One mount per device, ten a year, holds the thumb's linear servo on a forearm splint against a 42 N pull along its rod. From the servo's rear pin (x along the rod, y away from the thumb side, z off the arm), the case is 15 mm wide with its underside at z = −7.3, its bracket has an M3 screw at x = −9 and a 3 mm peg at x = 0, its clamp has an M2 screw at (46, 8.7), its 12 mm square tube ends at x = 77, and a 2 mm sensor tube runs alongside at y = −10.6, z = −5.6. The splint offers M3 threads at (12.5, 2.3, −23.8) and (76.8, 14.6, −15.1), leaning back 8 and 9°, the second also 6° toward +y, on a shoulder of 27 mm radius, with an elastic wrap up to 2.5 mm between, which is punched 10.2 mm wide round the second thread, so that a foot can stand on the splint there.

The servo lies at a skew to a round shoulder, so the two feet need different heights and trimmed soles. Sintered PA12 gives both in one piece; it is built on end, so that it doesn't warp.

A 3.2 mm plate lies right under the case, on two posts 9.6 mm across. The pull acts 24 mm above the rear foot and makes 1.0 N m; over the 64 mm between the feet that is 16 N up or down. A 3 mm wide rib stiffens the plate under the case. The rear screw's head is sunk below the servo, which leaves the case a flat seat.

Bosses take inserts for bracket and clamp, and a hole locates the peg. A cradle with 1.5 mm high cheeks steadies the tube near its front end. Two eyes, bored 2.1 mm, hold the sensor tube.

The model, in OpenSCAD:

```openscad
// Thumb mount.

$fn = 96;
eps = 0.01;

SPLINT_DROP = 7.7;  // zero on the top of the shell
SPLINT_PITCH = -3;
THUMB_SEAT_AT = [-2, -43, 5];
THUMB_SEAT_TURN = [39, 5.5, -6];  // aimed at the thumb's entry guide
SHELL_T = 3;
CUFF_T = 6;
FOLD_FLAT = 9;  // flat before the bend
FOLD_ANGLE = 45;
FOLD_R = 18;  // radius on the skin
FIT = 0.3;  // in all, between sintered faces and what they hold
PLATE_T = 3.2;
PLATE_REAR = -22;
PLATE_SIDE = 7.5;
MOUNT_FRONT = 83;
MOUNT_NEAR = 11;
MOUNT_FAR = 19;
FOOT_D = 9.6;
WASHER_D = 7;
WASHER_T = 0.5;
INSERT_D = 4;
INSERT_L = 3;
MOUNT_FEET = [[8, 40, 16], [74, 33, 12]];  // place along the shell, angle, length
M3_HOLE = 3.4;
BRACKET_SCREW = -9;
BRACKET_PEG = 3;
CLAMP_REAR = 36.5;
CLAMP_SCREW = [46, 8.7];
EAR_R = 2.3;
CRADLE_BACK = 9;  // under the tube's front end
CRADLE_L = 6;
CHEEK_T = 1.6;
CHEEK_H = 1.5;
LEAD_R = 12;  // a sensor's lead runs this far from the rod's axis
THUMB_LEAD_TURN = 118;  // and so far round toward the thumb
FAIRLEAD_R = 2.2;  // the tube is bonded in these eyes
FAIRLEAD_BORE = 2.1;
FAIRLEAD_L = 6;
MOUNT_FAIRLEADS_X = [28, 64];
BOSS_D = 6.4;
SHORT = 30;
CASE_LOW = 7.3;
TUBE_REAR = 38;
TUBE_W = 12;
TUBE_SPARE = 9;

SHOULDER_Y = FOLD_FLAT;
SHOULDER_R = FOLD_R + CUFF_T + SHELL_T;

top = -CASE_LOW;
under = -CASE_LOW - PLATE_T;
tube_front = TUBE_REAR + SHORT + TUBE_SPARE;

function pos(v) = [[1, 0, 0, v.x], [0, 1, 0, v.y], [0, 0, 1, v.z], [0, 0, 0, 1]];
function rot_x(a) = [[1, 0, 0, 0], [0, cos(a), -sin(a), 0], [0, sin(a), cos(a), 0], [0, 0, 0, 1]];
function rot_y(a) = [[cos(a), 0, sin(a), 0], [0, 1, 0, 0], [-sin(a), 0, cos(a), 0], [0, 0, 0, 1]];
function rot_z(a) = [[cos(a), -sin(a), 0, 0], [sin(a), cos(a), 0, 0], [0, 0, 1, 0], [0, 0, 0, 1]];

// From the shell's frame to the thumb actuator's
to_frame = rot_y(-THUMB_SEAT_TURN.y) * rot_z(-THUMB_SEAT_TURN.z) * rot_x(-THUMB_SEAT_TURN.x)
    * pos(-THUMB_SEAT_AT) * pos([0, 0, -SPLINT_DROP]) * rot_y(SPLINT_PITCH);

// A place on the outside of the shell's shoulder; a positive angle is toward the thumb.
function on_shell(foot) =
    pos([foot[0], -sign(foot[1]) * SHOULDER_Y, -SHOULDER_R]) * rot_x(foot[1]) * pos([0, 0, SHOULDER_R]);

function foot_height(foot) = foot[2] - WASHER_T - INSERT_L;

module block(x0, x1, y0, y1, z0, z1) {
    translate([x0, y0, z0]) cube([x1 - x0, y1 - y0, z1 - z0]);
}

// An upright bar at a point of the plan
module bar(d, at, z0, z1) {
    translate([at.x, at.y, z0]) cylinder(d = d, h = z1 - z0);
}

// What the feet of plate and mount stand on; it trims nothing else.
module shell_outside() {
    crest = SHOULDER_Y + SHOULDER_R * tan(FOLD_ANGLE / 2);
    rotate([90, 0, 90])
        linear_extrude(260, center = true)
            hull() {
                for (side = [-1, 1])
                    translate([side * SHOULDER_Y, -SHOULDER_R]) circle(SHOULDER_R, $fn = 360);
                polygon([[-crest - 30, -30], [crest + 30, -30], [0, -SHOULDER_R]]);
            }
}

// Posts that stand on the shell
module posts() {
    difference() {
        for (f = MOUNT_FEET)
            multmatrix(to_frame * on_shell(f)) bar(FOOT_D, [0, 0], -2, foot_height(f));
        multmatrix(to_frame) shell_outside();
    }
}

module foot_holes() {
    for (f = MOUNT_FEET)
        multmatrix(to_frame * on_shell(f)) {
            bar(M3_HOLE, [0, 0], -3, 25);
            bar(WASHER_D + 0.6, [0, 0], foot_height(f), 25);
        }
}

module cradle() {
    half = (TUBE_W + FIT) / 2;
    x = tube_front - CRADLE_BACK;
    difference() {
        block(x, x + CRADLE_L, -half - CHEEK_T, half + CHEEK_T, under, CHEEK_H - TUBE_W / 2);
        block(x - eps, x + CRADLE_L + eps, -half, half, -TUBE_W / 2, 0);
    }
}

// What holds an actuator: boss for the bracket, pad for the clamp and cradle for the tube
module bosses() {
    bar(8, [BRACKET_SCREW, 0], top - 5.5, top);
    cradle();
    bar(BOSS_D, CLAMP_SCREW, top - 4, top);
    block(CLAMP_REAR, CLAMP_SCREW.x, -PLATE_SIDE, CLAMP_SCREW.y + EAR_R, top - 2, top);
}

// The holes for the inserts and the bracket's peg
module holes() {
    bar(INSERT_D, [BRACKET_SCREW, 0], top - 6, top + 1);
    bar(3, CLAMP_SCREW, top - 6, top + 1);
    bar(BRACKET_PEG + FIT, [0, 0], top - 4, top + 1);
}

// Eyes for the lead's tube, or their bores
module fairleads(d, extra = 0) {
    for (x = MOUNT_FAIRLEADS_X)
        rotate([THUMB_LEAD_TURN, 0, 0])
            translate([x - extra, 0, LEAD_R])
                rotate([0, 90, 0]) cylinder(d = d, h = FAIRLEAD_L + 2 * extra);
}

module plan() {
    offset(r = 2) offset(delta = -2)
        offset(r = -2) offset(delta = 2)
            polygon([
                [PLATE_REAR + 1, -MOUNT_NEAR],
                [MOUNT_FRONT - 10, -MOUNT_NEAR],
                [MOUNT_FRONT, -MOUNT_NEAR + 4],
                [MOUNT_FRONT, MOUNT_FAR],
                [MOUNT_FRONT - 14, MOUNT_FAR],
                [MOUNT_FRONT - 28, CLAMP_SCREW.y + 3.5],
                [CLAMP_REAR, CLAMP_SCREW.y + 3.5],
                [CLAMP_REAR - 8, PLATE_SIDE],
                [PLATE_REAR + 1, PLATE_SIDE]
            ]);
}

module mount() {
    sunk = to_frame * on_shell(MOUNT_FEET[0]) * [0, 0, foot_height(MOUNT_FEET[0]), 1];
    difference() {
        union() {
            translate([0, 0, under]) linear_extrude(PLATE_T) plan();
            block(PLATE_REAR + FOOT_D / 2, CLAMP_SCREW.x, -1.5, 1.5, top - 5.5, top - 1);  // stiffening rib
            posts();
            bar(FOOT_D + 2, [sunk[0], sunk[1]], sunk[2] - 3, top - 1);  // the wall round the screw head that is sunk under the servo
            bosses();
            fairleads(2 * FAIRLEAD_R);
        }
        holes();
        foot_holes();
        fairleads(FAIRLEAD_BORE, eps);
    }
}

mount();
```
